- Floor half of a bedside syringe pump's case; 10,000 a year.
- Datum: bench under the case's centre; x right, y back, z up, mm. Underside at z 2.
- Upper case, 220x136 with 2.5 walls: seam through (y,z) (-70,21.5), (-41,16.5), (31,36.6), (70,20), gasket gap 2 below it. Its screw bosses end at z 63, at (±95,-36), (-20,57.5), (55,57.5). Its size is taken at z 21; going up, the ends lean in 2° and the back 1°, and the front is an arc of radius 180 about (y,z) (106.1,-24.5).
- Seats at z 11: board holes 104x37 about (-31.5,-34), supply holes 33x63 about (50,13).
- Battery 86x50.5x14.6 at (-39,21), changed from below; cover 116x57x2.5, its screws 107 apart about (-34,21); socket 5.5x10 at (10,4).
- A flat cable rolls above the battery along y 8.
- Right wall: mains inlet at y 32, z 17, body 27.1x19.6, screws 40 apart; 50 N push.
- Speaker 28 across at (50,-42); domed corner feet about (±106,±64), radius 19 at the underside, 9 high from the bench, the upper 7 in the case.
- Unearthed mains inside; IPX3; wiped daily with ethanol or bleach.

The seam arches to 36.6 over the mains inlet, whose body reaches z = 27, so the whole opening lies in this part. I mould it in PC-ABS V0, a flame-retardant grade, because mains parts sit inside. At 10,000 a year the mould pays, even with a slide for the inlet.

- **Rim:** a lip rises 6 mm above the gasket's seat and lies 0.2 mm inside the upper wall, so it lines up the halves.
- **Screws:** four hollow wells rise from the floor to z = 63. Their bores open underneath, not into the electronics.
- **Battery bay:** a box 97 x 52 mm, open below, so the pack can be changed without opening the case. It leaves about 10 mm beside the pack for the plug, and a rib keeps the pack off it.
- **Bay roof:** two ribs guide the rolling cable.
- **Speaker:** its sound slots face down, away from falling water.

Walls and floor are 2.5 mm.

The model, in CadQuery:

```python
"""Lower case."""

from math import cos, hypot, radians, sqrt, tan
import cadquery as cq

HALF_W, HALF_D, SEAM_Z, FLOOR_Z = 110, 68, 21, 2
WALL, END_DRAFT, DRAFT, EDGE_R = 2.5, 2, 1, 2
V_Y, V_Z, V_SLOPE = -12, 82.5, 30  # the upper case's trough for the syringe, from which its front is set out
RIDGE_Z = 93
RIDGE_Y = V_Y - (RIDGE_Z - V_Z) / tan(radians(V_SLOPE))
WAVE = [(-70, 21.5), (-42, 16.5), (4, 29), (70, 20)]  # the seam, seen from the end
BASE_INSET = 4
BAND = 2.5
LIP = 4
GASKET_GAP = 2
FOOT_R, FOOT_H = 19, 9
NOTCHES = [(0.5, 61, 3), (-53.5, 35, 8)]  # in the rear bottom edge: x, width, height
CASE_SCREWS, CASE_JOINT_Z, WELL_D = [(-95, -36), (95, -36), (-20, 57.5), (55, 57.5)], 63, 11.4
PILOT, CLEAR, BOSS_D = 2.4, 3.4, 6.5  # for 2.9 thread-forming screws
COVE, ROOT_R = WALL / 2, 0.8  # inside corners between walls, and at the roots of bosses
FACE_R = 180
CHORD = cq.Vector(0, RIDGE_Y + HALF_D, RIDGE_Z - SEAM_Z)
FACE = cq.Plane(cq.Vector(0, -HALF_D, SEAM_Z) + CHORD * 0.5, (1, 0, 0), cq.Vector(1, 0, 0).cross(CHORD))
FACE_AXIS = -sqrt(FACE_R**2 - CHORD.Length**2 / 4)
TUBE_Y = 18
FLEX_AT = (-10, -33)  # the first puts the flat cable 10 in front of TUBE_Y; the second isn't used here
BAY_AT, BAY, BAY_SCREWS, PACK_AT, PACK_L = (-34, 21), (97, 52, 16), 107, (-39, 21), 86
BOARD_AT = (-31.5, -34, 11)
BOARD_HOLES = (104, 37)
SUPPLY_AT, SUPPLY_HOLES, SPEAKER_AT = (50, 13, 11), (33, 63), (50, -42)
INLET_Y = 32
INLET_Z = 17
INLET_HOLES = 40
INLET_X = HALF_W - BASE_INSET + (INLET_Z - FLOOR_Z) * tan(radians(END_DRAFT))
FLEX_Y = TUBE_Y + FLEX_AT[0]
FLEX_X = (-80, -12)


def grid(at, pitch):
    return [(at[0] + i * pitch[0] / 2, at[1] + j * pitch[1] / 2) for i in (-1, 1) for j in (-1, 1)]


def posts(places, d, z0, z1, taper=DRAFT):
    """Round bosses or cored holes, d across at z0, that narrow by their draft toward z1."""
    high, way = abs(z1 - z0), cq.Vector(0, 0, z1 - z0)
    if taper:
        post = cq.Solid.makeCone(d / 2, d / 2 - high * tan(radians(taper)), high, cq.Vector(), way)
    else:
        post = cq.Solid.makeCylinder(d / 2, high, cq.Vector(), way)
    return cq.Workplane(origin=(0, 0, z0)).pushPoints(places).eachpoint(post)


def rounded(size, r):
    return cq.Sketch().rect(*size).vertices().fillet(r)


def block(at, size, z0, z1, r=0.5, taper=DRAFT):
    """A rounded rectangle at z0, drawn to z1 with draft."""
    base = cq.Plane((at[0], at[1], z0), (1, 0, 0), (0, 0, z1 - z0))
    return cq.Workplane(base).placeSketch(rounded(size, r)).extrude(abs(z1 - z0), taper=taper)


def below_seam(rise=0):
    wave = [(y, z + rise) for y, z in WAVE]
    return (
        cq.Workplane("YZ")
        .moveTo(*wave[0])
        .threePointArc(wave[1], wave[2])
        .tangentArcPoint(wave[3], relative=False)
        .lineTo(100, wave[3][1])
        .lineTo(100, -30)
        .lineTo(-100, -30)
        .lineTo(-100, wave[0][1])
        .close()
        .extrude(150, both=True)
    )


def back_at(z):
    return HALF_D - (z - SEAM_Z) * tan(radians(DRAFT))


def upper_form(inset):
    """The room in the upper case, as far up as the lip needs it."""
    low, mid, high = 5, 30, 60
    axis = FACE.toWorldCoords((0, 0, FACE_AXIS))

    def front(z):
        return axis.y - sqrt((FACE_R - inset) ** 2 - (z - axis.z) ** 2)

    def back(z):
        return back_at(z) - inset / cos(radians(DRAFT))

    def end(z):
        return HALF_W - inset - (z - SEAM_Z) * tan(radians(END_DRAFT))

    ends = (
        cq.Workplane("XZ")
        .polyline([(-end(low), low), (end(low), low), (end(high), high), (-end(high), high)])
        .close()
        .extrude(100, both=True)
    )
    return (
        cq.Workplane("YZ")
        .moveTo(front(low), low)
        .threePointArc((front(mid), mid), (front(high), high))
        .lineTo(back(high), high)
        .lineTo(back(low), low)
        .close()
        .extrude(120, both=True)
        .intersect(ends)
        .edges()
        .filter(lambda e: low + 1 < e.Center().z < high - 1)
        .fillet(max(EDGE_R - inset, COVE))
    )


def base_form(inset, low):
    """The lower case's walls, from the height low up."""
    spread = 2 * ((low - FLOOR_Z) * tan(radians(END_DRAFT)) - BASE_INSET - inset)
    return block((0, 0), (2 * HALF_W + spread, 2 * HALF_D + spread), low, 45, 4 - inset + (low - FLOOR_Z) * tan(radians(END_DRAFT)), -END_DRAFT)


def corner_balls(grow=0):
    """The hollows for the feet."""
    r = (FOOT_R**2 + (FOOT_H - FLOOR_Z) ** 2) / (2 * (FOOT_H - FLOOR_Z))
    ball = cq.Workplane().sphere(r + grow).rotate((0, 0, 0), (0, 1, 0), 90)
    return [ball.translate((x, y, FOOT_H - r)) for x, y in grid((0, 0), (2 * (HALF_W - BASE_INSET), 2 * (HALF_D - BASE_INSET)))]


def underside_cuts(grow):
    """Battery bay, the rebate for its cover, and the notches at the back."""

    def wide(w, d):
        return w + 2 * grow, d + 2 * grow

    bay = block(BAY_AT, wide(BAY[0], BAY[1]), FLOOR_Z - 1, FLOOR_Z + WALL + BAY[2] + grow, 2 + grow)
    bay = bay.faces(">Z").edges().fillet(COVE + grow)
    rebate = block(BAY_AT, wide(BAY_SCREWS + 9.6, BAY[1] + 5.6), FLOOR_Z - 1, FLOOR_Z + WALL + grow, 3 + grow)
    return [bay, rebate] + [block((x, HALF_D), wide(w, 20), FLOOR_Z - 1, FLOOR_Z + h + grow, 1 + grow) for x, w, h in NOTCHES]


def lower_room():
    room = base_form(WALL, FLOOR_Z + WALL).faces("<Z").edges().fillet(COVE)
    for cut in corner_balls(WALL) + underside_cuts(WALL):
        room = room.cut(cut)
    return room


def inlet_holes():
    wall = cq.Workplane("YZ", origin=(INLET_X - WALL - 1, INLET_Y, INLET_Z))
    opening = wall.placeSketch(rounded((27.5, 20.2), 2)).extrude(WALL + 4)
    screws = (
        cq.Workplane("YZ", origin=(INLET_X - WALL - 1, INLET_Y, INLET_Z))
        .pushPoints([(s * INLET_HOLES / 2, 0) for s in (-1, 1)])
        .circle(CLEAR / 2)
        .extrude(WALL + 4)
    )
    return [opening, screws]


BAY_BOSSES = [(BAY_AT[0] + s * BAY_SCREWS / 2, BAY_AT[1]) for s in (-1, 1)]
JACK_AT, JACK, BAY_TOP = (BAY_AT[0] + 44, BAY_AT[1] - 17), (5.5, 10), FLOOR_Z + WALL + BAY[2]
SEATS = grid(BOARD_AT, BOARD_HOLES) + grid(SUPPLY_AT, SUPPLY_HOLES)


def make_lower_case():
    floor = FLOOR_Z + WALL
    band = (
        block((0, 0), (2 * HALF_W - 1, 2 * HALF_D - 0.4), 5, 45, EDGE_R, -0.6)
        .intersect(below_seam(-GASKET_GAP))
        .cut(below_seam(-GASKET_GAP - BAND))
    )
    lip = upper_form(WALL + 0.2).intersect(below_seam(LIP)).cut(below_seam(-GASKET_GAP - 0.5))
    case = (
        base_form(0, FLOOR_Z)
        .intersect(below_seam(-GASKET_GAP - 1))
        .union(band)
        .union(lip)
        .cut(lower_room())
        .union(posts(CASE_SCREWS, WELL_D, floor - 0.5, CASE_JOINT_Z, 0.7))
        .union(posts(SEATS, BOSS_D, floor - 0.5, BOARD_AT[2]))
        .union(posts(BAY_BOSSES, BOSS_D, floor, floor + 9))
    )

    def at_root(edge):
        c = edge.Center()
        return abs(c.z - floor) < 0.1 and any(hypot(c.x - x, c.y - y) < 0.1 for x, y in CASE_SCREWS[:2] + SEATS)

    case = (
        case.edges("%CIRCLE")
        .filter(at_root)
        .fillet(ROOT_R)
        .union(posts([SPEAKER_AT], 32, floor - 0.5, floor + 3))
        .cut(posts([SPEAKER_AT], 28.4, floor + 1, floor + 3, 0))
        .cut(posts([SPEAKER_AT], 24, floor, floor + 1, 0))
    )
    for cut in corner_balls() + underside_cuts(0):
        case = case.cut(cut)
    case = case.union(block((PACK_AT[0] + PACK_L / 2 + 1.5, PACK_AT[1] + 10), (1.8, 20), BAY_TOP + 1, floor + 5))  # keeps the pack off its plug
    for s in (-1, 1):
        case = case.union(block((sum(FLEX_X) / 2, FLEX_Y + s * 4), (FLEX_X[1] - FLEX_X[0], 1.5), BAY_TOP + WALL - 0.5, BAY_TOP + WALL + 4))
    case = (
        case.cut(posts(CASE_SCREWS, 7.8, FLOOR_Z, CASE_JOINT_Z - WALL, 0.7))
        .cut(posts(CASE_SCREWS, CLEAR, CASE_JOINT_Z - WALL, CASE_JOINT_Z, 0))
        .cut(posts(SEATS, PILOT, BOARD_AT[2], FLOOR_Z + 1.6, 0))
        .cut(posts(BAY_BOSSES, PILOT, floor, floor + 7.5, 0))
        .cut(block(JACK_AT, (JACK[0] + 0.3, JACK[1] + 0.3), BAY_TOP, BAY_TOP + WALL, 0.5, 0))
    )
    for hole in inlet_holes():
        case = case.cut(hole)
    for k in range(-2, 3):  # sound holes
        case = case.cut(block((SPEAKER_AT[0] + 4.6 * k, SPEAKER_AT[1]), (3, 23 - 2.6 * k * k), FLOOR_Z, floor, 1.4, 0))
    return case


result = make_lower_case()
```
